Near the wing's trailing edge, a drone's thin two-piece plastic body needs something to hold its cross-section. Measured from the inside of the belly on the centre line, the body reaches about 99 mm to either side at 66 up, closes at 152 up, and its belly is about 163 wide. The rear landing leg, 64 further aft, pushes up with as much as 400 N. A circuit board 120 wide slides through from behind, level, about 30 up, and cables follow it. Rain that gets in must be able to run along the belly to a drain. Plan for 100 pieces a year.

A flat ring does the job: it holds the skins in shape and leaves the middle open. I cut it from 6 mm birch plywood by laser. The thickness gives a useful gluing edge to both skins, and wood bonds well. There is no tool to pay for. Varnish covers everything except the glued edge.

The ring is about 14 mm wide at top and bottom on the centre line, leaving the notch aside, and 15 at the sides. Near the window's top and bottom corners it narrows to about 11. The window is 136 wide at its lower edge, 14 above the belly, and widens upward to 168, so the 120 mm board passes with room on both sides. Its corners have radii of 3.5, so that cracks don't start there.

A notch 40 mm wide in the bottom edge lets water through, about 6 high. It leaves 8 mm of wood under the window.

The part in build123d (millimetres):

```python
"""Rear frame of the pod, the drone's body. It lies flat: X runs across the pod, Y up and Z forward from the frame's rear face.

Y counts from the feet of the landing legs; the inside of the belly on the centre line is at Y = 171.6."""

import math
from bisect import bisect
from functools import cache
from build123d import *

BELLY, KEEL = 170, 3  # the belly rises 3 degrees from its keel, as draft
POD = [(-556, 7, 257, 264, 4, 250), (-547, 27, 255, 282, 17, 236), (-517, 57, 253, 314, 39, 213), (-460, 92, 252, 357, 67, 186),
       (-380, 113, 250, 389, 88, 168), (-300, 120, 248, 402, 93, 165), (-215, 116, 246, 394, 88, BELLY), (-100, 111, 242, 372, 81, BELLY),
       (20, 108, 240, 352, 79, BELLY), (165, 106, 238, 338, 80, BELLY), (300, 102, 238, 328, 83, BELLY), (415, 90, 238, 310, 77, BELLY),
       (490, 74, 239, 291, 60, 178), (566, 45, 241, 277, 28, 203)]
LIMBER = (40, BELLY + 8)
POD_WALL = 1.6
FRAME_T = 6
TRAY_Z = 186
REAR_FRAME = (320, ((68, TRAY_Z), (84, 238), (56, 292), (20, 310)))
DEADRISE = math.tan(math.radians(KEEL))
Z = Vector(0, 0, 1)
CUT = Mode.SUBTRACT


def between(rows, count):
    """Rows at even steps on curves that pass through the given ones and never overshoot them."""
    steps = [math.hypot(b[0] - a[0], max(abs(v - u) for u, v in zip(a[1:], b[1:]))) for a, b in zip(rows, rows[1:])]
    rates = [[(v - u) / h for u, v in zip(a, b)] for a, b, h in zip(rows, rows[1:], steps)]
    slopes = [rates[0], *([2 * p * q / (p + q) if p * q > 0 else 0 for p, q in zip(a, b)] for a, b in zip(rates, rates[1:])), rates[-1]]
    out = []
    for i in range(count):
        s, k = i * sum(steps) / (count - 1), 0
        while k < len(steps) - 1 and s > steps[k]:
            s, k = s - steps[k], k + 1
        t, h = s / steps[k], steps[k]
        out.append([(1 + 2 * t) * (1 - t) ** 2 * a + t * (1 - t) ** 2 * h * p + t * t * (3 - 2 * t) * b + t * t * (t - 1) * h * q
                    for a, b, p, q in zip(rows[k], rows[k + 1], slopes[k], slopes[k + 1])])
    return out


def station_at(a, b, x):
    """The row at x on the straight taper through rows a and b."""
    return tuple(u + (v - u) * (x - a[0]) / (b[0] - a[0]) for u, v in zip(a, b))


def slope(rows, k, column):
    a, b = rows[max(k - 1, 0)], rows[min(k + 1, len(rows) - 1)]
    return (b[column] - a[column]) / (b[0] - a[0])


def leaning(rows, k, column):
    """How much wider a wall is across the rows than square to itself, where that column slopes."""
    return math.hypot(1, slope(rows, k, column))


@cache
def pod_rows(wall, count):
    rows = between(POD, count)
    inset = []
    for k, row in enumerate(rows):
        shift = wall * slope(rows, k, 1) / leaning(rows, k, 1)
        inset.append([row[0] + shift, *(row[c] + shift * slope(rows, k, c) + way * wall * leaning(rows, k, c) for c, way in enumerate((-1.05, 0, -1, -0.7, 1), 1))])
    return inset


def pod_row(y, wall=0):
    rows = pod_rows(wall, 240)
    k = bisect([r[0] for r in rows], y)
    return station_at(rows[k - 1], rows[k], y)


def pod_edges(y, w, chine, top, b, belly):
    """A domed back from chine to chine, sloping sides, round bilges and a nearly flat belly."""
    h, at = top - chine, lambda x, z: Vector(x, y, z)
    dome = [(w, 0), (0.97 * w, 0.44 * h), (0.62 * w, 1.38 * h)]
    back = Edge.make_bezier(*[at(x, chine + z) for x, z in dome], *[at(-x, chine + z) for x, z in dome[::-1]])
    keel, bilge = at(0, belly), belly + b * DEADRISE
    left, right = ([at(s * w, chine), at(s * b, bilge) * 0.78 + at(s * w, chine) * 0.22, at(s * b, bilge), at(s * b, bilge) * 0.8 + keel * 0.2] for s in (1, -1))
    return [back, Edge.make_line(*right[:2]), Edge.make_bezier(*right[1:]), Edge.make_line(right[3], keel),
            Edge.make_line(keel, left[3]), Edge.make_bezier(*left[:0:-1]), Edge.make_line(left[1], left[0])]


def pod_outline(y):
    """The outline of a frame in the pod at y, flat, in lines and arcs."""
    flat = lambda p: (p.X, p.Z)
    with BuildSketch() as sketch:
        with BuildLine():
            for edge, arcs in zip(pod_edges(*pod_row(y, POD_WALL + 0.12)), (8, 0, 2, 0, 0, 2, 0)):
                if not arcs:
                    Line(flat(edge @ 0), flat(edge @ 1))
                for k in range(arcs):
                    ThreePointArc(*[flat(edge @ ((k + t) / arcs)) for t in (0, 0.5, 1)])
        make_face()
    return sketch.sketch


def frame(y, half):
    with BuildPart() as piece:
        with BuildSketch():
            add(pod_outline(y + FRAME_T / 2))
            with BuildSketch(mode=CUT) as hole:
                Polygon(*half, *[(-x, z) for x, z in half[::-1]], align=None)
                fillet(hole.vertices(), 3.5)
            with Locations((0, LIMBER[1])):
                RectangleRounded(LIMBER[0], 20, 3, align=(Align.CENTER, Align.MAX), mode=CUT)
        extrude(amount=FRAME_T, dir=Z)
    return piece.part


result = frame(*REAR_FRAME)
```
